We join a robot's tubular forearm to its elbow housing and need the end piece between them. Measure from the housing's face.

Housing: flat iron face, 260 mm across, with twenty M12 threads on a 232 mm circle and room for an 8 mm dowel on the same circle. A bearing plate stands 16 mm out of it with a spigot of 150 mm and must be centred by your part, as it carries the drive shafts. Round the plate, an O-ring of 166 × 2 mm lies in a groove 1.6 mm deep in the housing's face, for your part to close. The shafts need 130 mm clear all the way through.

Tube: S355, 177.8 mm outside, bored 159.4 mm and 42 mm deep at its end, which lies 112 mm from the datum. The joint there is permanent.

Peak loads are 17.5 kN m of bending and 4.9 kN m of twist, reversing. The inside must stay free of dirt. 400 a year.

A permanent joint to S355 under reversing load means a full-depth weld, so the piece is cast steel rather than iron. It is sand-cast round a core, turned, welded with preheat, and finished after stress relief.

The weld sets the front end. A spigot 46 mm long fits the tube's bore and backs the seam. The casting's edge is bevelled by 45° and leaves a root gap of 6 mm, so the weld goes through the whole wall.

The rear is a flange 260 mm across and 23 mm thick. At the peak its most loaded screw sees 2 × 17.5 / (20 × 0.116) = 15 kN, moderate for M12. The neck is 200 mm across, which leaves 7 mm beside the screw heads, and tapers to the tube's diameter before the seam.

The 150 mm pilot, 20 mm deep, is ground last, so that welding cannot shift the shafts' bearing. A reamed hole takes the dowel. The flange's rear face is flat from the pilot outward, so it presses on the housing's O-ring and keeps dirt out there; at the front the weld does so.

The model, in build123d:

```python
"""Forearm flange."""

import math
from collections import namedtuple
from build123d import *

STOCK = 3
LEAD = 0.8
TIGHT = 0.05
CLEAR = {3: 3.4, 4: 4.5, 5: 5.5, 6: 6.6, 8: 9, 10: 11, 12: 13.5, 16: 17.5, 20: 22}
HEAD = {3: 5.5, 4: 7, 5: 8.5, 6: 10, 8: 13, 10: 16, 12: 18, 16: 24, 20: 30}  # ISO 4762
DOWELS = {8: 20, 12: 30}  # ISO 2338: length by diameter
TUBE_R = 88.9
TUBE_FLANGE_R = 130
TUBE_FLANGE_T = 23
TUBE_SCREW_R = 116
TUBE_SCREWS = 20
TUBE_BORE = 150
GLAND = 1.6
GLAND_W = 2.8
Hole = namedtuple("Hole", "at d depth kind pitch", defaults=("drill", 0))  # at: its mouth; kind: drill, tooling, flat, ream, bore, dowel, tap, tap through
Seat = namedtuple("Seat", "at d inner height fit mouth bevel", defaults=(0, STOCK, None, 0, False))  # a milled ring; at: its floor, which a bevel slopes by 45 degrees; fit: bore or spigot
Flat = namedtuple("Flat", "at length width height radius", defaults=(STOCK, 10))  # a milled pad or pocket; at: its floor
Oval = namedtuple("Oval", "at straight radius")  # the middle line of a milled O-ring groove; at: its floor
Gland = namedtuple("Gland", "at bore width depth")  # a round, milled O-ring groove; at: its mouth


def level(z, way=1, x=0, y=0):
    return Plane((x, y, z), (1, 0, 0), (0, 0, way))


def shifted(plane, x=0, y=0, z=0, turn=0):
    return Plane(plane.location * Pos(x, y, z) * Rot(0, 0, turn))


def polar(r, angle):
    return r * math.cos(math.radians(angle)), r * math.sin(math.radians(angle))


def ring(plane, r, angles, start=0):
    angles = [start + 360 * k / angles for k in range(angles)] if isinstance(angles, int) else angles
    return [shifted(plane, *polar(r, a)) for a in angles]


def cleared(planes, size, grip, sunk=0):
    """Screw holes from the heads' seats, counterbored or spot-faced from `sunk` above them."""
    return [Hole(p.offset(sunk), HEAD[size] + 2, sunk, "flat") for p in planes if sunk] + [Hole(p, CLEAR[size], grip) for p in planes]


def dowelled(face, r, d, angle=0):
    """The blind, reamed hole for the dowel that clocks a flange"""
    return Hole(shifted(face, *polar(r, angle)), d, DOWELS[d] / 2 + 1, "dowel")


def outline(points):
    """A polygon of (x, y) or (x, y, corner radius)."""
    with BuildSketch() as sketch:
        Polygon(*[p[:2] for p in points], align=None)
        for x, y, *r in points:
            if r:
                fillet(sketch.vertices().sort_by_distance((x, y, 0))[0], r[0])
    return sketch.sketch


def oblong(x0, x1, y0, y1, *r):
    return outline([(x0, y0, *r), (x1, y0, *r), (x1, y1, *r), (x0, y1, *r)])


def raised(sketch, plane, height, draft=0, edge=0):
    """A sketch drawn out from a plane, with draft and a rounded far edge."""
    way = plane.z_dir * math.copysign(1, height)
    face = (plane * sketch).face()
    with BuildPart() as part:
        extrude(face if face.normal_at().dot(way) > 0 else -face, abs(height), taper=draft)
        if edge:
            fillet(part.faces().sort_by(Axis((0, 0, 0), way))[-1].edges(), edge)
    return part.part


def spun(points, plane=Plane.XY):
    """A half section (r, z) revolved about the plane's z."""
    with BuildPart() as part:
        revolve(Plane.XZ * outline(points), Axis.Z)
    return part.part.moved(plane.location)


def barrel(r, z0, z1, plane=Plane.XY, bore=0):
    return spun([(bore, z0), (r, z0), (r, z1), (bore, z1)], plane)


def tap_drill(hole):
    """Diameter and full depth of the hole before tapping, or before reaming for a dowel."""
    if hole.kind == "dowel":
        return hole.d - 0.1, hole.depth + 1
    return round(hole.d - hole.pitch + 0.01, 1), hole.depth + (2 * hole.pitch if hole.kind == "tap" else 0)


def cutter(cut):
    """The room that a hole, seat, flat, gland or oval takes out."""
    if isinstance(cut, Gland):
        return barrel(cut.bore / 2 + cut.width, -cut.depth, 0.5, cut.at, cut.bore / 2)
    if isinstance(cut, Flat):
        return raised(oblong(-cut.length / 2, cut.length / 2, -cut.width / 2, cut.width / 2, cut.radius), cut.at, cut.height + 0.5)
    if isinstance(cut, Oval):
        with BuildPart() as channel:
            with BuildSketch(cut.at):
                SlotCenterToCenter(cut.straight, 2 * cut.radius + GLAND_W)
                SlotCenterToCenter(cut.straight, 2 * cut.radius - GLAND_W, mode=Mode.SUBTRACT)
            extrude(amount=GLAND + 0.5)
        return channel.part
    r = cut.d / 2
    if isinstance(cut, Seat):
        i, top, m = cut.inner / 2, cut.height + 0.5, cut.mouth
        wall = [(r, m - LEAD), (r + LEAD, m), (r, m)] if m and cut.fit == "bore" else []
        core = [(i, m), (i - LEAD, m), (i, m - LEAD)] if m and cut.fit == "spigot" else []
        return spun([(i, 0), (r, (i - r) * cut.bevel), *wall, (r, top), (i, top), *core], cut.at)
    if cut.kind in ("tap", "dowel"):
        d, depth = tap_drill(cut)
        return spun([(0, 0), (r, 0), (r, -cut.depth), (d / 2, -cut.depth), (d / 2, -depth), (0, -depth - 0.3 * d)], cut.at)
    return spun([(0, 0), (r, 0), (r, -cut.depth), (0, -cut.depth - (0.3 * cut.d if cut.kind in ("drill", "tooling") else 0))], cut.at)


def cored(body, cores):
    with BuildPart() as part:
        add(body)
        for core in cores:
            add(core, mode=Mode.SUBTRACT)
    return part.part


TUBE_ENDS = (112, 1115)
TUBE_SOCKET = 159.4
TUBE_SPIGOT = 46
ROOT_GAP = 6
TUBE_SEAMS = (TUBE_ENDS[0] - ROOT_GAP, TUBE_ENDS[1] + ROOT_GAP)
WELD_ROOTS = [level(TUBE_SEAMS[0]), level(TUBE_SEAMS[1], -1)]
TUBE_BOLTS = ring(level(TUBE_FLANGE_T), TUBE_SCREW_R, TUBE_SCREWS, 9)


def tube_spigot(face):
    return [Seat(face.offset(TUBE_SPIGOT), 170, 130), Seat(face, 2 * TUBE_R + 6, TUBE_SOCKET + TIGHT, TUBE_SPIGOT, "spigot", TUBE_SPIGOT, bevel=True)]


FLANGE_SEATS = (Seat(level(0, -1), 266, 130), Seat(level(20, -1), TUBE_BORE, 110, 20, "bore", 20))
FOREARM_FLANGE_CUTS = [*FLANGE_SEATS, *tube_spigot(WELD_ROOTS[0]), Seat(level(TUBE_FLANGE_T), 266, 206), dowelled(level(0, -1), TUBE_SCREW_R, 8), *cleared(TUBE_BOLTS, 12, TUBE_FLANGE_T)]


def forearm_flange_body():
    shoulder, seam, tip, spigot = TUBE_FLANGE_T + STOCK, TUBE_SEAMS[0], TUBE_SEAMS[0] + TUBE_SPIGOT + STOCK, TUBE_SOCKET / 2 + STOCK
    return spun([(0, -STOCK), (TUBE_FLANGE_R, -STOCK), (TUBE_FLANGE_R, shoulder), (100, shoulder, 2.5), (100, 72, 10), (TUBE_R, 86, 20), (TUBE_R, seam), (spigot, seam), (spigot, tip), (0, tip)])


def forearm_flange_cores():
    return [barrel(TUBE_BORE / 2 - STOCK, -40, TUBE_SEAMS[0] + TUBE_SPIGOT + 40)]


blank = cored(forearm_flange_body(), forearm_flange_cores())
cuts = FOREARM_FLANGE_CUTS

with BuildPart() as part:
    add(blank)
    for cut in cuts:
        if not isinstance(cut, Hole):
            add(cutter(cut), mode=Mode.SUBTRACT)
    for flat in (True, False):
        if holes := [cutter(c) for c in cuts if isinstance(c, Hole) and (c.kind == "flat") == flat]:
            add(holes, mode=Mode.SUBTRACT)

result = part.part
```
